- See-through body of a box for 25 wafers, 300 x 0.775 mm. Origin: wafer axis, door's mid-height; y rearward.
- Wafers: pitch 10, lowest underside z -122.5; a robot raises them 4 mm. Shut, the door pushes each 3 mm back with 3 N; it must hang 1.85 higher.
- Door: 365 x 307, R20, face at y -166. Seal: 28 behind the face, 5 inside the edge.
- Four latch tips, 39 x 8, rollers 6 across: x ±129, z ±158, y -153.25; 30 N each; withdraw 8.
- Wedge feet, soles at z ±140 at y 0, closing in by 1 degree rearward: |x| 43 to 97 at y -47, 37 to 103 at y 23, inner edge 2.5 to 4.6 thick, outer 2.0 to 3.9. Lift 170 N. Catch barbs at y 62.
- Keels below, 3 thick, at x 0, y -101 and 0: no play.
- Vent plugs, 29 across: floor, x ±129, y -115.
- Washed at 70 °C; 100,000 a year.

Wafers must be seen and the body survives 70 °C washing, so it is clear PC, injection moulded in one piece with its shelves. Walls of 4 mm let the melt run from the back wall to the rim.

The core leaves through the front. Shelves therefore thicken rearward and have no front step. Beads at x ±140 carry each wafer. Behind, grooves 25 degrees off centre have 45 degree lower flanks: pushed 3 mm back, the wafer climbs 1.85 mm. Shallower grooves at 64 degrees catch it in a side shock. The rear columns are cored from outside, so they hold no water in the wafer room.

In the rim, eight pads leave the door 0.25 mm of play, and the rollers climb two ribs per pocket that rise 1.2 mm. Hooked rails and front stops take the wedge feet, with a 3 mm lug for each catch. Forks with a gap of 2.94 mm pinch the 3 mm keels.

The model, in CadQuery:

```python
"""Shell. Origin on the wafers' axis, at the height of the door's centre."""

import cadquery as cq
from math import copysign, cos, radians, tan

DRAFT, RIB_DRAFT = 1, 0.6
LEAN, RIB_LEAN = tan(radians(DRAFT)), tan(radians(RIB_DRAFT))
PLAY = 0.25  # running fits
THIN, BLEND = 2, 1  # light walls; inside corners
MID_Z, DATUM = 166, 166.5  # the door's centre over the floor, and over the coupling pins' feet
FACE_Y, DOOR_W, DOOR_H, DOOR_R = 166, 365, 307, 20  # FOUP door, SEMI E62
KEY_X = 129
WAFER_R, WAFER_T, SLOTS, PITCH, FIRST = 150, 0.775, 25, 10, 44  # wafer slots, SEMI M31
LIFT, SET_BACK, SEAT = 1.85, 3, 0.2  # a clamped wafer has climbed and moved back so far, and stays so far off a groove's root
STACK_Z = FIRST - DATUM + WAFER_T / 2 + LIFT + (SLOTS - 1) * PITCH / 2
WALL = 4
HALF_W, HALF_H, EDGE_R = 155.5, 140, 10  # the tub at the wafers' axis
SHOULDER_Y, WAIST, BACK_X, BACK_Y, PLAN_R = 37, (133, 87), 125, 174, 20  # its plan follows the wafers
GAP, LEDGE, GUIDE_AT = 1, 28, (158, 125)  # room round the door, depth of the seal ledge, centring pads
RIM_W, RIM_R, RIM_T, RIM_RIB = 387, 30, 3.5, 2.5  # front flange
RIM_DEPTH, COLLAR_X = LEDGE + WALL, DOOR_W / 2 + GAP + WALL
RELIEF_Z, LOOP_Z, EAR_Z, EAR_X = 58, 25, (113, 133), 190.5  # on the rim's sides
TOE, WING_Z = [(173, -153), (182, -MID_Z)], -158  # the rim's feet
HOOD_W, KNOB_X, POCKET_W, POCKET_TOP = 47, 27, 41, 162  # latch pockets
RAMP_RISE, RAMP_RUN, RAMP_X = 1.2, 2, 8
FIN_X, FIN_Y, FIN_Z = 165, 12, 125  # the rear end of a side fin
SHELF_X, SHELF_Y, SHELF_T = 138, (-72, -58, 71), 1.3  # y: lead-in, tip, and the rear end inside the wall
BEAD_X, BEAD_Y, BEAD_W, BEAD_H = 140, -56, 0.3, 1.7
PORT_Y, PORT_D = -115, 29  # two breather ports in the floor
RAIL_Y, INNER_X, OUTER_X = (-47, 23), (43, 37), (97, 103)
RAIL_W, RAIL_H, FOOT_T = 7.5, 7, 2.6
STOP_X, STOP_T, STOP_H = (52, 86), 5, 6
SILL_Y, SPINE_X, SADDLE_X, LOW_RIB = -59, 5, 10, 2.5
LUG_Y, LUG_W, LUG_L, LUG_H, LUG_LEAN = 62, 12, 8, 3, tan(radians(10))  # its face leans as a barb swings, and locks by friction
TONGUE_Z = 3.75
KEEL_Y, KEEL_L, KEEL_T, KEEL_GRIP = (-101, 0), 14, 3, 0.06  # two forks under the floor pinch the bottom plate's keels
STEM_R = 5.5
CAM_BACK = 8.5
BAR_T = 8
BAR_DEPTH = CAM_BACK + PLAY + BAR_T / 2
ROLLER_D = 6
REAR_ANGLE, REAR_W = 25, 14
REAR_WALL, REAR_CELLS, REAR_WEB = 3.2, 5, 2.5
TOOTH = [(-4.8, 1.5), (-4.1, 3.5), (-3.5, 3.5), (0, 0), (1.5, 1.5)]  # height over a groove's root, and how far it stands out
SIDE_ANGLE, SIDE_GAP, SIDE_TOOTH, SIDE_X, SIDE_Y = 64, 0.1, 0.5, 134, 67  # lower teeth, just clear of the wafers
FACE = cq.Plane.named("XZ", origin=(0, -FACE_Y, 0))  # the door's face, from the shell's origin
ROOF = cq.Plane((0, 0, HALF_H), (1, 0, 0), (0, LEAN, 1))  # roof and floor close in toward the back
UNDERSIDE = cq.Plane((0, 0, -HALF_H), (-1, 0, 0), (0, LEAN, -1))
PORTS = [(x, PORT_Y) for x in (KEY_X, -KEY_X)]
LATCHES = [cq.Location((x, 0, 0), (0, 0, 1), turn) for x in (-KEY_X, KEY_X) for turn in (0, 180)]


def facing(y):
    """The plane at y that looks to the front, like the door's face."""
    return cq.Plane.named("XZ", origin=(0, y, 0))


def placed(part, *places):
    """Copies of a part, one at each place."""
    return cq.Workplane().newObject([part.val().moved(place) for place in places])


def patch(plane, x0, x1, y0, y1, amount, angle=DRAFT):
    """A drafted block on a rectangle given by its sides. At a positive angle it narrows as it leaves its plane."""
    base = cq.Workplane(plane).center((x0 + x1) / 2, (y0 + y1) / 2)
    if angle > 0:
        return base.rect(x1 - x0, y1 - y0).extrude(amount, taper=angle)
    grow = 2 * abs(amount) * tan(radians(-angle))
    far = base.workplane(offset=amount)
    return far.rect(x1 - x0 + grow, y1 - y0 + grow).extrude(-amount, taper=-angle)


def plate(plane, width, height, radius, amount):
    """A drafted block with round corners."""
    sketch = cq.Sketch().rect(width, height).vertices().fillet(radius)
    return cq.Workplane(plane).placeSketch(sketch).extrude(amount, taper=DRAFT)


def outline(inset, amount):
    """A drafted block on the door's outline, moved inward."""
    return plate(FACE, DOOR_W - 2 * inset, DOOR_H - 2 * inset, DOOR_R - inset, amount)


def tub(inset):
    """The shell behind the seal ledge, as a solid; with an inset, the room in it."""
    front = LEDGE - FACE_Y - 2 * inset
    half = [(HALF_W - y * LEAN, y) for y in (front, SHOULDER_Y)] + [WAIST, (BACK_X, BACK_Y)]
    points = half + [(-x, y) for x, y in reversed(half)]
    plan = cq.Wire.makePolygon([(x, y, -MID_Z) for x, y in points], close=True)
    plan = plan.fillet2D(PLAN_R, [v for v in plan.Vertices() if v.Y > 0])
    if inset:
        plan = plan.offset2D(-inset)[0]
    roof = [(y, HALF_H - inset / cos(radians(DRAFT)) - y * LEAN) for y in (-2 * BACK_Y, 2 * BACK_Y)]
    side_view = (
        cq.Workplane("YZ", origin=(-RIM_W / 2, 0, 0))
        .polyline(roof + [(y, -z) for y, z in reversed(roof)])
        .close()
        .extrude(RIM_W)
    )
    return (
        cq.Workplane(obj=plan)
        .toPending()
        .extrude(2 * MID_Z)
        .intersect(side_view)
        .faces("<Z or >Z")
        .edges("not <Y")
        .fillet(EDGE_R - inset)
    )


def feet(play):
    """The right one of the two wedges that slide under a mount's rails from behind, up to its stops; with play, its slot."""
    front, rear = RAIL_Y[0], RAIL_Y[1] + play
    top = (
        cq.Location((INNER_X[1], front, FOOT_T + play / 2))
        * cq.Location((0, 0, 0), (1, 0, 0), DRAFT + RIB_DRAFT)
        * cq.Location((0, 0, 0), (0, 1, 0), RIB_DRAFT)
    )
    above = cq.Workplane().box(4 * OUTER_X[1], 4 * OUTER_X[1], 4 * RAIL_H, centered=(True, True, False))
    return (
        cq.Workplane()
        .polyline([(INNER_X[0] - play, front), (OUTER_X[0] + play, front), (OUTER_X[1] + play, rear), (INNER_X[1] - play, rear)])
        .close()
        .extrude(RAIL_H)
        .cut(placed(above, top))
    )


def mount():
    """Rails, stops and catch lug, standing on the roof or hanging under the floor."""
    front, rear = RAIL_Y
    rails = cq.Workplane()
    for x0, x1 in (INNER_X, OUTER_X):
        # a rail is bent, so it is made of two convex pieces that share its outer side
        side = copysign(RAIL_W / 2, x1 - x0)
        outer = [(x0 - side, front - STOP_T), (x0 - side, front), (x1 - side, rear)]
        straight = [(x0 + side, rear), (x0 + side, front - STOP_T)]
        slanted = [(x1 + side, rear), (x0 + side - STOP_T * (x1 - x0) / (rear - front), front - STOP_T)]
        for inner in (straight, slanted):
            rails = rails.polyline(outer + inner).close().extrude(RAIL_H, taper=DRAFT)
    stop = patch(cq.Plane.named("XY"), *STOP_X, front - STOP_T, front, STOP_H).faces(">Z").edges().fillet(2 * BLEND)
    right = rails.cut(feet(PLAY)).union(stop)
    lug = (
        cq.Workplane("YZ", origin=(-LUG_W / 2, 0, 0))
        .polyline([(LUG_Y, 0), (LUG_Y + LUG_L, 0), (LUG_Y + 1.5, LUG_H), (LUG_Y + LUG_H * LUG_LEAN, LUG_H)])
        .close()
        .extrude(LUG_W)
    )
    return right.union(right.mirror("YZ")).union(lug)


def latch_pocket():
    """The room for a bar's tip in the rim. It drains to the rear; the roller climbs two ramped ribs."""
    mouth, seat = DOOR_H / 2 + GAP, BAR_DEPTH - ROLLER_D / 2
    start = cq.Plane.named("XY", origin=(0, 0, -RIM_T))
    pocket = patch(start, -POCKET_W / 2, POCKET_W / 2, DOOR_H / 2, POCKET_TOP, -RIM_DEPTH, -DRAFT)
    ramp = [(mouth, -RIM_T), (mouth + 0.1, RAMP_RISE - seat), (mouth + RAMP_RUN, -seat), (MID_Z, -seat), (MID_Z, -RIM_T)]
    for x in (-RAMP_X, RAMP_X):
        pocket = pocket.cut(cq.Workplane("YZ", origin=(x - RIM_RIB / 2, 0, 0)).polyline(ramp).close().extrude(RIM_RIB))
    return pocket


def shelf():
    """A shelf that thickens toward the back for draft. The wafer's edge lies on the level crest of its bead, z = 0."""
    boards, beads = [], []
    for y, tip in zip(SHELF_Y, (HALF_W - WALL / 2, SHELF_X, SHELF_X - 1.5)):
        grow = (y - SHELF_Y[0]) * RIB_LEAN
        low, high = -BEAD_H - SHELF_T - grow, grow - BEAD_H
        boards.append(cq.Wire.makePolygon([(tip, y, low), (HALF_W, y, low), (HALF_W, y, high), (tip, y, high)], close=True))
    for y in (BEAD_Y, SHELF_Y[-1]):
        crest = BEAD_W / 2 + (y - BEAD_Y) * RIB_LEAN
        section = [(crest + 0.7, -2), (crest, 0), (-crest, 0), (-crest - 0.7, -2)]
        beads.append(cq.Wire.makePolygon([(BEAD_X + x, y, z) for x, z in section], close=True))
    board = cq.Workplane(obj=cq.Solid.makeLoft(boards, True))
    bead = cq.Workplane(obj=cq.Solid.makeLoft(beads, True))
    return board.union(bead).intersect(tub(WALL / 2))


def groove_root(angle, gap=0):
    """Where a column of grooves meets the clamped wafers, at an angle from the back. Its y points away from them."""
    return cq.Location((0, SET_BACK, STACK_Z), (0, 0, 1), -angle) * cq.Location((0, WAFER_R + SEAT + gap, 0))


def grooves(size=1):
    """The room before a column of grooves. A long lower flank lifts the wafer; the short upper one lets a robot raise it."""
    teeth = [(-size * out, (k - SLOTS // 2) * PITCH + z) for k in range(SLOTS) for z, out in TOOTH]
    return (
        cq.Workplane("YZ", origin=(-REAR_W, 0, 0))
        .polyline([(-REAR_W, -MID_Z), (teeth[0][0], -MID_Z), *teeth, (teeth[0][0], MID_Z), (-REAR_W, MID_Z)])
        .close()
        .extrude(2 * REAR_W)
    )


def wafer_rests():
    """A rear retainer that stands on the back wall, and a side rest behind the shelves."""
    rear, side = groove_root(REAR_ANGLE), groove_root(SIDE_ANGLE, SIDE_GAP)
    x, y, _ = rear.toTuple()[0]
    retainer = patch(facing(y - 8), x - REAR_W / 2, x + REAR_W / 2, -HALF_H, HALF_H, y - 8 - BACK_Y, -DRAFT)
    rest = patch(facing(SIDE_Y), SIDE_X, SIDE_X + REAR_W / 2, -HALF_H, HALF_H, SIDE_Y - BACK_Y, -DRAFT)
    return (
        retainer.union(rest)
        .cut(placed(grooves(), rear))
        .cut(placed(grooves(SIDE_TOOTH), side))
        .intersect(tub(WALL / 2))
    )


def rear_cells():
    """The rear retainers are cored from outside, so that they hold no water in the wafer room."""
    rear, pitch = groove_root(REAR_ANGLE), 2 * (HALF_H - BACK_Y * LEAN - THIN) / REAR_CELLS
    x, y, _ = rear.toTuple()[0]
    back = cq.Plane.named("XZ", origin=(x, BACK_Y, 0))
    behind = cq.Workplane("XY", origin=(0, THIN, 0)).box(2 * BACK_Y, BACK_Y, 2 * MID_Z, centered=(True, False, True))
    cell = plate(back, REAR_W + 1.5 - 2 * REAR_WALL, pitch - REAR_WEB, 2 * BLEND, BACK_Y - y + WALL)
    cell = cell.intersect(placed(behind, rear))
    pair = cell.union(cell.mirror("YZ"))
    return placed(pair, *[cq.Location((0, 0, (k - REAR_CELLS // 2) * pitch)) for k in range(REAR_CELLS)])


def ports():
    """The breather ports through the floor."""
    return (
        cq.Workplane(UNDERSIDE)
        .workplane(offset=-WALL)
        .pushPoints(PORTS)
        .circle(PORT_D / 2)
        .extrude(2 * WALL, taper=-2 * DRAFT)
    )


edge, root = RIM_W / 2, COLLAR_X - WALL / 2

# Rim: front flange and collar, with latch hoods, side loops, ribs and feet
flange = (
    plate(FACE, RIM_W, 2 * MID_Z, RIM_R, -RIM_T)
    .cut(patch(FACE, -RIM_W, RIM_W, -RELIEF_Z, RELIEF_Z, -RIM_T, -DRAFT))
    .union(
        cq.Workplane(FACE)
        .polyline(TOE + [(-x, z) for x, z in reversed(TOE)])
        .close()
        .extrude(-RIM_T, taper=DRAFT)
    )
)
foot = (
    cq.Workplane(FACE)
    .polyline(TOE + [(x - WALL, z) for x, z in reversed(TOE)])
    .close()
    .extrude(-RIM_DEPTH, taper=DRAFT)
)
ribs = [(KEY_X - HOOD_W / 2, KEY_X + HOOD_W / 2, -MID_Z, MID_Z)]
for x in (SPINE_X, KEY_X - KNOB_X, KEY_X + KNOB_X):
    ribs.append((x - RIM_RIB / 2, x + RIM_RIB / 2, -MID_Z, MID_Z))
ribs.append((root, edge, -LOOP_Z, LOOP_Z))
for side in (-1, 1):
    z = side * (RELIEF_Z + RIM_RIB / 2)
    ribs.append((root, edge, z - RIM_RIB / 2, z + RIM_RIB / 2))
    for z in EAR_Z:
        ribs.append((root, EAR_X, side * z - RIM_RIB / 2, side * z + RIM_RIB / 2))
ribs.append((TOE[0][0] + 1, edge, WING_Z - RIM_RIB / 2, WING_Z + RIM_RIB / 2))
body = outline(-GAP - WALL, -RIM_DEPTH).union(flange)
for rib in [foot] + [patch(FACE, *sides, -RIM_DEPTH) for sides in ribs]:
    body = body.union(rib).union(rib.mirror("YZ"))
body = body.union(
    cq.Workplane(FACE)
    .rarray(2 * EAR_X - WALL, sum(EAR_Z), 2, 2)
    .rect(WALL, EAR_Z[1] - EAR_Z[0])
    .extrude(-RIM_T - THIN, taper=DRAFT)
)
# the ledge's back leans for the mould's slides
back = RIM_DEPTH - FACE_Y
body = body.intersect(
    cq.Workplane("YZ", origin=(-RIM_W, 0, 0))
    .polyline([
        (back + HALF_H * LEAN, 0),
        (back - HALF_H * LEAN, 2 * HALF_H),
        (-2 * FACE_Y, 2 * HALF_H),
        (-2 * FACE_Y, -2 * HALF_H),
        (back - HALF_H * LEAN, -2 * HALF_H),
    ])
    .close()
    .extrude(2 * RIM_W)
)
loop = patch(facing(RIM_T - FACE_Y), COLLAR_X, edge - RIM_RIB, RIM_RIB - LOOP_Z, LOOP_Z - RIM_RIB, -RIM_DEPTH, -DRAFT)
body = body.cut(loop).cut(loop.mirror("YZ"))

# Tub, with a fin along each corner and a mount on roof and floor
fins = (
    cq.Workplane(facing(LEDGE - FACE_Y))
    .rarray(2 * HALF_W, 2 * FIN_Z, 2, 2)
    .rect(2 * (FIN_X - HALF_W), WALL)
    .extrude(LEDGE - FACE_Y - FIN_Y, taper=RIB_DRAFT)
)
body = body.union(tub(0)).union(fins)
body = body.union(placed(mount(), cq.Location(ROOF), cq.Location(UNDERSIDE)))

# Sill, spine and saddle on the roof; two forks under the floor
low_ribs = patch(ROOF, 2 - INNER_X[0], INNER_X[0] - 2, SILL_Y, SILL_Y + LOW_RIB, LOW_RIB, 3)
for sides in (
    (SPINE_X - 1, SPINE_X + 1, LEDGE + 1 - FACE_Y, SILL_Y + 2 * LOW_RIB),
    (SADDLE_X - LOW_RIB, SADDLE_X, -STEM_R, STEM_R),
):
    rib = patch(ROOF, *sides, LOW_RIB, 3)
    low_ribs = low_ribs.union(rib).union(rib.mirror("YZ"))
fork_x = KEEL_T - TONGUE_Z * LEAN - KEEL_GRIP / 2
forks = (
    cq.Workplane(UNDERSIDE)
    .pushPoints([(x, y) for y in KEEL_Y for x in (-fork_x, fork_x)])
    .slot2D(KEEL_L, KEEL_T, 90)
    .extrude(RAIL_H, taper=DRAFT)
)
body = body.union(low_ribs).union(forks)

# Door seat with its guide pads and latch pockets
seat = outline(-GAP, -LEDGE)
for dx, dz in (
    (2 * GUIDE_AT[0], DOOR_H + 2 * (PLAY + WALL)),
    (DOOR_W + 2 * (PLAY + WALL), 2 * GUIDE_AT[1]),
):
    seat = seat.cut(cq.Workplane(FACE).rarray(dx, dz, 2, 2).circle(WALL).extrude(-LEDGE, taper=-DRAFT))
body = body.cut(seat)
body = body.cut(placed(latch_pocket(), *[cq.Location(FACE) * place for place in LATCHES]))

# Wafer room, breather ports and shelves
body = body.cut(tub(WALL)).cut(ports())
right = shelf()
pair = right.union(right.mirror("YZ"))
body = body.union(placed(pair, *[cq.Location((0, 0, FIRST - DATUM + k * PITCH)) for k in range(SLOTS)]))

# Rear retainers and side rests
right = wafer_rests()
body = body.union(right).union(right.mirror("YZ"))
body = body.cut(rear_cells())

result = body
```
